Design the fixed anchor for a strong tension spring that presses a knife arm against a tree.

- It stands on an aluminium carriage plate, 7.5 mm thick, in an M6 thread that goes right through. Nothing may stick out below.
- The spring's hook is 3.2 mm wire and pulls level, 16.5 mm above the plate.
- The pull is 230 N at rest and 415 N with the arm fully swung; it rises and falls once each way at every cut.
- The hook must not climb off, and must be free to turn a little.
- It has to be tightened from above, with the plate already in place.
- Wet, with latex about.
- 20 a year.

At 415 N and 16.5 mm the foot sees 6.8 N m. An M6 stud alone would bend, so the body is 12 mm across and its shoulder bears on the plate. Over the 6 mm from axis to edge, the stud then feels about 1.1 kN, or 70 MPa in its 4.6 mm undercut. That undercut, 2 mm long, lets the shoulder seat fully.

The stud is 7.5 mm long, flush with the plate's underside. The hook lies in a neck 8 mm in diameter and 4 mm wide, centred at 16.5 mm, with a 1.5 mm rim above to hold it.

A 3 mm cross hole, 5 mm up, takes a bar for tightening. The peg is turned from stainless 303, which cuts easily and needs no coating that the hook would rub off.

CAD program (build123d, mm):

```python
"""Spring peg."""

import math
from build123d import *

DRILL_POINT = 118
BREAK = 0.5  # lead-in chamfer
WALL = 1
TRACK_H = 15
TRACK_N = 12
TRACK_TOP = TRACK_N + TRACK_H / 2
RUNNER_TOP = 10
CARRIAGE_T = 7.5
CARRIAGE_N = TRACK_TOP + RUNNER_TOP
CARRIAGE_TOP = CARRIAGE_N + CARRIAGE_T
PIVOT_L = 20
PIVOT_END_PLAY = 0.1
PIVOT_COLLAR_T = 1.6
BUSH_T = 2
ARM_N = CARRIAGE_TOP + PIVOT_COLLAR_T + BUSH_T
ARM_T = PIVOT_L - 2 * BUSH_T - PIVOT_END_PLAY
CRANK_T = 6
KNIFE_SPRING_N = ARM_N + ARM_T - CRANK_T / 2
PEG_D, PEG_L, PEG_HOOK, PEG_NECK, PEG_NECK_W, PEG_M, PEG_STUD = 12, 20, KNIFE_SPRING_N - CARRIAGE_TOP, 8, 4, 6, 7.5
LEFT = (-1, 0, 0)


def seat(at, way):
    """Stands a part at a point with its own z along way."""
    return Location(Plane(at, z_dir=way))


def hole(at, along, d, depth, **more):
    return {"at": tuple(at), "along": tuple(along), "d": d, "depth": depth, **more}


def wall_hole(at, along, d, wall=WALL):
    """Through one wall of a tube, or through a plate."""
    return hole(at, along, d, wall + 0.3 * d + 1)


def drill(holes):
    """Cuts the listed holes in the piece that is being built."""
    for h in holes:
        r = h.get("ream", h["d"]) / 2
        point = r / math.tan(math.radians(DRILL_POINT / 2))
        mouth, steps = r, [(r, h["depth"] - point), (0, h["depth"])]
        if "tap" in h:
            mouth, steps = h["tap"] / 2, [(h["tap"] / 2, h["tap_depth"]), (r, h["tap_depth"]), *steps]
        sink = h.get("countersink", 0) / 2
        rim = [(sink, -1), (sink, 0), (mouth, sink - mouth)] if sink else [(mouth, -1)]
        with BuildSketch(Plane.XZ, mode=Mode.PRIVATE) as half:
            Polygon((0, -1), *rim, *steps, align=None)
        with Locations(seat(h["at"], h["along"])):
            add(Solid.revolve(half.sketch.face(), 360, Axis.Z), mode=Mode.SUBTRACT)


def turned(profile, holes=()):
    """A round piece about z from its half section of (diameter, z)."""
    with BuildPart() as piece:
        with BuildSketch(Plane.XZ):
            Polygon(*[(d / 2, z) for d, z in profile], align=None)
        revolve(axis=Axis.Z)
        drill(holes)
    return piece.part


def bar_end(d, z, way, c=BREAK):
    """The chamfered end of a diameter, in rising z; way is 1 at the top and -1 at the bottom."""
    return [(d, z - way * c), (d - 2 * c, z)][::way]


STUD_RELIEF = (4.6, 2)  # of an M6 thread
PEG_HOLES = [wall_hole((PEG_D / 2, 0, 5), LEFT, 3, PEG_D)]  # for a tommy bar
PEG_STUD_OUTSIDE = [*bar_end(PEG_M, -PEG_STUD, -1), (PEG_M, -STUD_RELIEF[1]), (STUD_RELIEF[0], -STUD_RELIEF[1]), (STUD_RELIEF[0], 0), (PEG_D, 0)]

low, high = PEG_HOOK - PEG_NECK_W / 2, PEG_HOOK + PEG_NECK_W / 2

result = turned([(0, -PEG_STUD), *PEG_STUD_OUTSIDE, (PEG_D, low), (PEG_NECK, low), (PEG_NECK, high), (PEG_D, high), (PEG_D, PEG_L), (0, PEG_L)], PEG_HOLES)
```
